- Top of a small radio module worn on the back of a glove. 20,000 a year.
- Datum: centre of the module's underside, x toward the fingers, z up. Millimetres.
- Case below: 35 (x) by 43 (y), corner radius 8, open at z 8.7.
- Board: 30 x 39.9, top face at z 8.7. It lies on case posts that take 2.2 tapping screws at (-6, 15) and (6, -15), heads 4.2 x 1.8.
- A push key at (5.5, -4) stands 5 above the board and needs about 3.5 N. It is worked through a film, 28 x 36 x 0.125, stuck on top of the module.
- USB-C socket on the -y edge at x -3.5, about 9 x 3.2. It overhangs the board, and its mouth stands 0.35 behind the module's outer face: a plug's grip stops 0.45 short of the mouth.
- Five twin leads, each 2.6 x 1.3, cross the rim: at y 4, 0 and -4 on the +x side, and at x 11 on both y sides. Pulls on them mustn't reach the board.
- Total height up to 16.

The key's tip stands at z 13.7, and the film must lie just above it. That puts the top at z 14: the film sits flush in a shallow recess and clears the key by about 0.2 mm. A 12 mm window round the key gives the film room to flex.

The two screws go under the film, so the outside stays smooth and the module can still be opened. Each has a boss that reaches down to the board and clamps it on the case's post. The heads sink to z 9.7 and bear on 1 mm of plastic.

The leads leave through notches in the rim, 1.1 mm high for a 1.3 mm lead. Closing the lid pinches each by 0.2 mm, which takes the pull. A larger notch, 9.6 x 3.5 mm, lets the USB socket reach into the wall. The plug's grip stays outside, 0.1 mm clear of the wall when the plug is home.

The lid is ABS, injection moulded, with 1.4 mm walls and a 1.6 mm roof. All notches are open at the rim, so the tool needs no slides. The top edge is rounded to 2 mm.

The model, in CadQuery:

```python
"""Module lid."""

import math
import cadquery as cq

DRAFT = 1
MODULE_X, MODULE_Y, MODULE_H, MODULE_R, MODULE_WALL, MODULE_SEAM = 35, 43, 14, 8, 1.4, 8.7
FACE_X, FACE_Y, FACE_R, FACE_T = 28, 36, 5, 0.125  # thin enough to press the key through
MODULE_ROOF = MODULE_H - 1.6
MODULE_SCREWS = [(-6, 15), (6, -15)]
MODULE_SEAT = MODULE_SEAM + 1
MODULE_KEY = (5.5, -4)
KEY_WINDOW_D = 12
USB_X = -3.5
USB_W = 9.6
USB_H = 3.5
LEAD_D, LEAD_NOTCHES = 1.3, {"thumb": (11, 1), "index": (4, 0), "middle": (0, 0), "ring": (-4, 0), "little": (11, -1)}  # along the wall; which wall


def tapered(origin, width, depth, radius, height, draft=DRAFT):
    """A block with round corners that narrows away from its plane; a negative height goes down."""
    outline = cq.Sketch().rect(width, depth).vertices().fillet(radius)
    return cq.Workplane("XY", origin=origin).placeSketch(outline).extrude(height, taper=draft)


def post(x, y, z0, z1, d, draft=DRAFT):
    """A round pin that is d across at z1 and grows toward z0."""
    height = abs(z1 - z0)
    return cq.Solid.makeCone(d / 2 + height * math.tan(math.radians(draft)), d / 2, height, cq.Vector(x, y, z0), cq.Vector(0, 0, z1 - z0))


def module_block(inset, height):
    """The module's outline, drawn in by inset, from the seam up or down."""
    return tapered((0, 0, MODULE_SEAM), MODULE_X - 2 * inset, MODULE_Y - 2 * inset, MODULE_R - inset, height, 1.5)


def lead_gate(name):
    """Where a sensor's lead passes the module's wall; X points out."""
    along, wall = LEAD_NOTCHES[name]
    if wall:
        return cq.Location(cq.Vector(along, wall * (MODULE_Y / 2 - 1), MODULE_SEAM), cq.Vector(0, 0, 1), 90 * wall)
    return cq.Location(cq.Vector(MODULE_X / 2 - 1, along, MODULE_SEAM))


def lead_notches():
    """The lid pinches each twin lead against the case, so that no pull reaches the board."""
    notch = tapered((0, 0, 0), 6, 2 * LEAD_D + 0.4, 0.2, LEAD_D - 0.2).val()
    return [notch.moved(lead_gate(name)) for name in LEAD_NOTCHES]


def usb_notch():
    return tapered((USB_X, -MODULE_Y / 2, MODULE_SEAM), USB_W, 6, 0.2, USB_H)


rise = MODULE_H - MODULE_SEAM
lid = (
    module_block(0, rise)
    .faces(">Z").edges().fillet(2)
    .cut(module_block(MODULE_WALL, MODULE_ROOF - MODULE_SEAM))
    .cut(tapered((0, 0, MODULE_H), FACE_X + 0.4, FACE_Y + 0.4, FACE_R + 0.2, -FACE_T))
)
for x, y in MODULE_SCREWS:
    lid = (
        lid.union(post(x, y, MODULE_ROOF + 0.2, MODULE_SEAM, 6.5))
        .cut(post(x, y, MODULE_H, MODULE_SEAT, 4.5))
        .cut(post(x, y, MODULE_SEAT, MODULE_SEAM, 2.4, 0.5))
    )
lid = lid.cut(post(*MODULE_KEY, MODULE_H, MODULE_ROOF, KEY_WINDOW_D)).cut(usb_notch())
for notch in lead_notches():
    lid = lid.cut(cq.Workplane(obj=notch))

result = lid
```
